This shaft takes a hoist motor's torque from a slip clutch through a hollow chain wheel to the first gear, and carries the brake; 3,000 are needed a year. Forward from the rear bearing's rear face it meets the clutch hub (bore 20 mm, 6 mm key) at -29 to 0, a 6004 bearing at 0 to 12, a 22 mm lip seal at 18 to 25, the wheel's 24 mm bore up to 194, a gear of 133 teeth (module 1.5, shift -0.4, axes 108.75 mm apart) at 196 to 218, a 6302 bearing at 221 to 234, a 15 mm lip seal at 239 to 246, and a brake hub (27 spline teeth, module 0.5) at 256 to 276. It turns at 1,400 rpm, in oil between the seals, with 33 N m when the clutch slips and 39 from the brake, and a spring on its front end, at 279, pulls a 6 mm rod through it with 1,220 N.

The gear and the centre distance leave 12 teeth, and the rod needs a 6.5 mm bore. The tooth roots are only 15.45 mm across, so the wall there is 4.5 mm. That is no room for a separate pinion, so the teeth are hobbed into the shaft, with a shift of +0.4 against undercut.

I turn it from 16MnCr5 bar, gun-drill it and case-harden it, which gives hard flanks over a tough core. Bearing seats and seal lands are then ground. The 22 mm land for the rear seal runs on through most of the wheel and clears its bore by 1 mm all round.

On the brake's side the thinnest section is a 12.2 mm neck, where the spline's hob runs out. There 39 N m over 328 mm³ gives 119 MPa in shear.

The clutch hub pushes the spring's 1,220 N into the rear bearing's inner ring. A circlip in front of that ring returns it to the shaft.

The model, in CadQuery:

```python
"""Pinion shaft. z runs forward along its axis; the rear bearing's rear face lies at z = -69."""

import math
import cadquery as cq

JOURNAL = 0.01
SLIP = -0.02
PINION_SEALS = ((22, 35, 7), (15, 26, 7))


def polar(r, angle):
    return (r * math.cos(math.radians(angle)), r * math.sin(math.radians(angle)))


FIRST = (1.5, 12, 133)
SHIFT = 0.4
BACKLASH = 0.1
SPLINE_PLAY = 0.08
COVER_SEATS = 152
PINION_D = PINION_SEALS[0][0]
PINION_W = 28
PINION_NECK = (15.4, 14)
NECK_R, RELIEF = 1.5, (0.5, 2, 0.5)  # radius at shoulders; grinding relief: depth, width, radius
SEAL_LEAD = (2, 3)  # the cone that leads a lip onto its land: what it takes off the diameter, length
PINION_SEAT = -69
BEARINGS = {6004: (20, 42, 12), 6302: (15, 42, 13)}
CIRCLIPS = {14: (13.4, 1, 2.1), 20: (19, 1.2, 2.6)}  # DIN 471: groove, thickness, width
CLUTCH_END = -98
CLUTCH_BORE = 20
CLUTCH_ROD_BORE = 6.5
BRAKE_HUB_Z = 187
BRAKE_HUB_L = 20
BRAKE_SPLINE = (0.5, 27)
BRAKE_NECK, PINION_END = (12.2, 177, 184), BRAKE_HUB_Z + BRAKE_HUB_L + 3  # the hob's run-out: diameter, from, to


def turn(*points):
    """Revolves an outline of (diameter, z) about z; a third number rounds that corner."""
    half = cq.Sketch().polygon([(d / 2, z) for d, z, *_ in (*points, points[0])])
    for d, z, r in (point for point in points if len(point) == 3):
        half = half.reset().vertices(cq.selectors.NearestToPointSelector((d / 2, z, 0))).fillet(r)
    return cq.Workplane("XZ").placeSketch(half.reset()).revolve(360, (0, 0, 0), (0, 1, 0))


def shaft(start, *steps, lead=0.5, root=0):
    """A stepped shaft from z = start through (diameter, z of its end). High steps have a chamfer and the root radius, low ones are a short cone."""
    def edge(d, other, z, way):
        if d - other > 2 * lead + 1.8:
            return [(d - 2 * lead, z), (d, z + way * lead)][::way]
        if root and other - d > 2 * (root + lead) + 1:
            return [(d, z, root)]
        return [(d, z + 2 * way * (0.1 < d - other < 1.8))]

    points, z = [(0, start)], start
    sizes = [0, *(d for d, _ in steps), 0]
    for before, (d, end), after in zip(sizes, steps, sizes[2:]):
        points += edge(d, before, z, 1) + edge(d, after, end, -1)
        z = end
    return turn(*points, (0, z))


def neck(d, z0, z1, r):
    """A turned groove down to diameter d, with round corners."""
    return turn((d, z0, r), (d, z1, r), (FAR, z1), (FAR, z0))


def relief(d, shoulder, way):
    """The neck that lets the grinding wheel run out where a seat of diameter d meets its shoulder."""
    depth, width, r = RELIEF
    return (d - 2 * depth, shoulder, shoulder + way * width, r)


def journal(number, z):
    """The step of a shaft that carries this bearing from z on."""
    return (BEARINGS[number][0] + JOURNAL, z + BEARINGS[number][2])


def keyseat(d, key, z):
    """DIN 6885 A seat on the shaft's +x side; key: width, height, length, depth in the shaft."""
    width, height, length, depth = key
    floor = cq.Plane(origin=(d / 2 - depth, 0, z), xDir=(0, 0, 1), normal=(1, 0, 0))
    return cq.Workplane(floor).slot2D(length, width).extrude(height)


def clip_groove(d, z, way=1):
    """DIN 471 groove that begins at z and runs toward way."""
    floor, thick, _ = CIRCLIPS[d]
    return turn((floor, z), (2 * d, z), (2 * d, z + way * (thick + 0.1)), (floor, z + way * (thick + 0.1)))


def teeth(sketch, module, count, shift, thin=BACKLASH, addendum=1):
    """Draws involute teeth of 20 degrees, the first on +x; thin comes off each tooth."""
    pitch_r, pressure = module * count / 2, math.radians(20)
    base, tip, root = pitch_r * math.cos(pressure), pitch_r + module * (addendum + shift), pitch_r - module * (1.25 - shift)

    def half(r):
        roll = math.acos(min(base / r, 1))
        width = module * (math.pi / 2 + 2 * shift * math.tan(pressure)) - thin
        return math.degrees(width / (2 * pitch_r) + math.tan(pressure) - pressure - math.tan(roll) + roll)

    radii = [base + (tip - base) * t for t in (0, 0.12, 0.35, 0.65, 1)]
    step = 360 / count
    sketch = sketch.moveTo(*polar(root, -half(base)))
    for k in range(count):
        a = k * step
        sketch = (
            sketch.lineTo(*polar(base, a - half(base)))
            .spline([polar(r, a - half(r)) for r in radii[1:]], includeCurrent=True)
            .threePointArc(polar(tip, a), polar(tip, a + half(tip)))
            .spline([polar(r, a + half(r)) for r in radii[-2::-1]], includeCurrent=True)
            .lineTo(*polar(root, a + half(base)))
            .threePointArc(polar(root, a + step / 2), polar(root, a + step - half(base)))
        )
    return sketch.close()


def tip_d(module, count, shift):
    return module * (count + 2 + 2 * shift)


def hob(module, count, shift, z0, z1, thin=BACKLASH):
    """The tooth gaps to cut in a turned blank."""
    gaps = cq.Workplane("XY", origin=(0, 0, z0)).circle(tip_d(module, count, shift) / 2 + module)
    return teeth(gaps, module, count, shift, thin, addendum=1.1).extrude(z1 - z0)


CLUTCH_KEY = (6, 6, 25, 3.5)
CLUTCH_KEY_Z = -83.5
FAR = 400  # past the end of any piece
PINION_Z = COVER_SEATS - PINION_W
PINION_RELIEF, PINION_CLIP_Z = relief(BEARINGS[6302][0], COVER_SEATS, 1), PINION_SEAT + BEARINGS[6004][2] + CIRCLIPS[20][1]


def seal_lead(d, z, way):
    """The cone to cut at the end z of a seal's land, which lies toward way."""
    less, length = SEAL_LEAD
    return turn((d - less, z), (d + less, z + 2 * way * length), (d + less, z))


land = PINION_SEALS[1][0] + SLIP
part = (
    shaft(CLUTCH_END - 4, (CLUTCH_BORE + SLIP, PINION_SEAT), (journal(6004, PINION_SEAT)[0], PINION_CLIP_Z + 1), (PINION_D, PINION_Z - PINION_NECK[1]),
          (PINION_NECK[0], PINION_Z), (tip_d(*FIRST[:2], SHIFT), COVER_SEATS), journal(6302, COVER_SEATS), (land, BRAKE_NECK[2]),
          (tip_d(*BRAKE_SPLINE, 0), PINION_END), root=NECK_R)
    .cut(neck(*PINION_RELIEF))
    .cut(neck(*BRAKE_NECK, NECK_R))
    .cut(seal_lead(PINION_D, PINION_CLIP_Z + 1, 1))
    .cut(seal_lead(land, BRAKE_NECK[1] + 0.5, -1))
    .cut(cq.Workplane("XY").circle(CLUTCH_ROD_BORE / 2).extrude(FAR, both=True))
    .cut(keyseat(CLUTCH_BORE, CLUTCH_KEY, CLUTCH_KEY_Z))
)
for z in (CLUTCH_END, PINION_CLIP_Z):
    part = part.cut(clip_groove(CLUTCH_BORE, z, -1))
part = (
    part.cut(clip_groove(14, BRAKE_HUB_Z, -1))
    .cut(clip_groove(14, BRAKE_HUB_Z + BRAKE_HUB_L))
    .cut(hob(*FIRST[:2], SHIFT, PINION_Z - NECK_R, COVER_SEATS))
    .cut(hob(*BRAKE_SPLINE, 0, BRAKE_NECK[2] - NECK_R, PINION_END, SPLINE_PLAY))
)

result = part
```
